Two of these connect an AA cell in a toy, one at each end. Each is pushed by hand over the free edge of a plastic wall; heights are measured from that edge, along the wall.
- Wall: drafted, 1.4 mm thick at its root, 11.6 mm up, and 1.2 mm at the edge, which here is the floor of a notch 7.3 mm wide.
- On the cell's side, two plastic ribs flank the contact from height 2.6 to 11.6. They are drafted: 7.1 mm apart at their root, 7.22 mm at height 5.3 and 7.27 mm at their free ends.
- Cell axis: height 4.3. One contact touches the plus pole; the other carries a coil spring of 4.5 mm inner diameter, soldered to it before fitting.
- At the plus end, a plastic guard stands 6 mm outside the wall and parallel to it, from height 0.6 up.
- End force: up to 8 N.
- Current: 0.3 A, and 0.9 A for a moment at the start.
- A 28 AWG lead is soldered on after fitting, without melting the wall.
- It must not work loose when cells are changed.
- 200,000 a year.

I use one shape for both ends, so a single progressive die makes all 200,000. The material is 0.3 mm brass, nickel-plated: it conducts well, solders easily and bends tightly.

The strip folds into a saddle 1.4 mm wide inside, which slips easily over the wall's 1.2 mm edge; the barbs hold it there. The long leg, 8 mm high, lies on the cell's side between the ribs. It is 7 mm wide, but a barb on each edge makes it 7.5 mm, so each barb bites 0.14 mm into the ribs, which are 7.22 mm apart there. The barbs' ramps go in first, and their steep ends resist pulling out.

A pip 0.6 mm high, on the cell's axis, meets the plus pole. On the other contact its 3.8 mm foot centres the spring.

The short leg ends in a tag that turns outward 3.2 mm up and stands out 4.5 mm from the leg. A 1.2 mm eye holds the wire. The iron touches it there, coming from the free edge's side: the eye's middle is 3.4 mm from the wall and, at the plus end, 2.7 mm from the guard. The tag's tip is only 1.2 mm from that guard, so the iron must keep to the eye.

The model, in OpenSCAD:

```openscad
/* Contact. A saddle over the bay's end wall, whose edge lies on z = 0; the pip faces -x, the solder tag +x. */

$fn = 96;

CELL_Z = -8.3;
BAY_WALL = 1.4;
STRIP_T = 0.3;
STRIP_BEND = 0.3;
CONTACT_W = 7;
CONTACT_GAP = BAY_WALL;
BARB_AT = 5.2;  // on both edges of its long leg
BARB_L = 1.1;
BARB_H = 0.25;
CONTACT_SEAT = -12.6;  // the wall's edge; this and CELL_Z count from the toy's base plate, and only their difference, 4.3, is used here
CONTACT_LEG = 8;  // heights of its long leg and of its solder tag
CONTACT_TAG_AT = 3.2;
CONTACT_TAG = 4.5;  // the tag stands out from the wall, clear for the iron
CONTACT_TAG_W = 3;
CONTACT_EYE = 1.2;
CONTACT_SHOULDER = 2;
CONTACT_CORNER = 0.5;
PIP_D = 2.6;
PIP_H = 0.6;

outer = CONTACT_GAP / 2 + STRIP_T;
eps = 0.01;

module rounded_rectangle(size, r) {
    offset(r = r) offset(delta = -r) square(size, center = true);
}

// On the edge of a contact's long leg: its ramp goes in first.
module barb() {
    polygon([
        [0, BARB_AT],
        [CONTACT_W / 2, BARB_AT],
        [CONTACT_W / 2 + BARB_H, BARB_AT + 0.1],
        [CONTACT_W / 2, BARB_AT + BARB_L],
        [0, BARB_AT + BARB_L]
    ]);
}

module long_leg() {
    rounded_rectangle([CONTACT_W, 2 * CONTACT_LEG], CONTACT_CORNER);
    barb();
    mirror([1, 0]) barb();
}

module short_leg() {
    // rounds the inner corners between shoulders and tag
    offset(r = -CONTACT_CORNER) offset(delta = CONTACT_CORNER) {
        rounded_rectangle([CONTACT_W, 2 * CONTACT_SHOULDER], CONTACT_CORNER);
        square([CONTACT_TAG_W, 2 * (CONTACT_TAG_AT - STRIP_BEND)], center = true);
    }
}

module legs() {
    translate([-outer - eps, 0, 0])
        rotate([90, 0, 90]) linear_extrude(outer + eps) long_leg();
    translate([-eps, 0, 0])
        rotate([90, 0, 90]) linear_extrude(outer + 2 * eps) short_leg();
}

module saddle() {
    rotate([90, 0, 0])
        linear_extrude(2 * CONTACT_W, center = true)
            translate([0, CONTACT_LEG])
                difference() {
                    rounded_rectangle([2 * outer, 2 * (CONTACT_LEG + STRIP_T)], STRIP_BEND + STRIP_T);
                    rounded_rectangle([CONTACT_GAP, 2 * CONTACT_LEG], STRIP_BEND);
                }
}

// the tag bends away from the wall
module bend() {
    rotate([90, 0, 0])
        linear_extrude(CONTACT_TAG_W, center = true) {
            intersection() {
                difference() {
                    circle(STRIP_BEND + STRIP_T);
                    circle(STRIP_BEND);
                }
                translate([-STRIP_BEND - STRIP_T, 0]) square(STRIP_BEND + STRIP_T);
            }
            // short ends that run into the leg and the tag
            translate([-STRIP_BEND - STRIP_T, -eps]) square([STRIP_T, eps]);
            translate([0, STRIP_BEND]) square([eps, STRIP_T]);
        }
}

module tag() {
    length = CONTACT_TAG - STRIP_BEND;
    linear_extrude(STRIP_T)
        difference() {
            hull() {
                translate([0, -CONTACT_TAG_W / 2])
                    square([length - CONTACT_CORNER, CONTACT_TAG_W]);
                for (side = [-1, 1])
                    translate([length - CONTACT_CORNER, side * (CONTACT_TAG_W / 2 - CONTACT_CORNER)])
                        circle(CONTACT_CORNER);
            }
            translate([length - CONTACT_TAG_W / 2, 0]) circle(CONTACT_EYE / 2);
        }
}

// A 45 degree cone towards -x, its base on x.
module pip(x) {
    translate([x, 0, CELL_Z - CONTACT_SEAT])
        rotate([0, -90, 0])
            translate([0, 0, -eps])
                cylinder(h = PIP_H + eps, r1 = PIP_D / 2 + PIP_H + eps, r2 = PIP_D / 2);
}

difference() {
    union() {
        intersection() {
            saddle();
            legs();
        }
        translate([outer + STRIP_BEND, 0, CONTACT_TAG_AT - STRIP_BEND]) {
            bend();
            translate([0, 0, STRIP_BEND]) tag();
        }
        pip(-outer);
    }
    pip(-outer + STRIP_T);
}
```
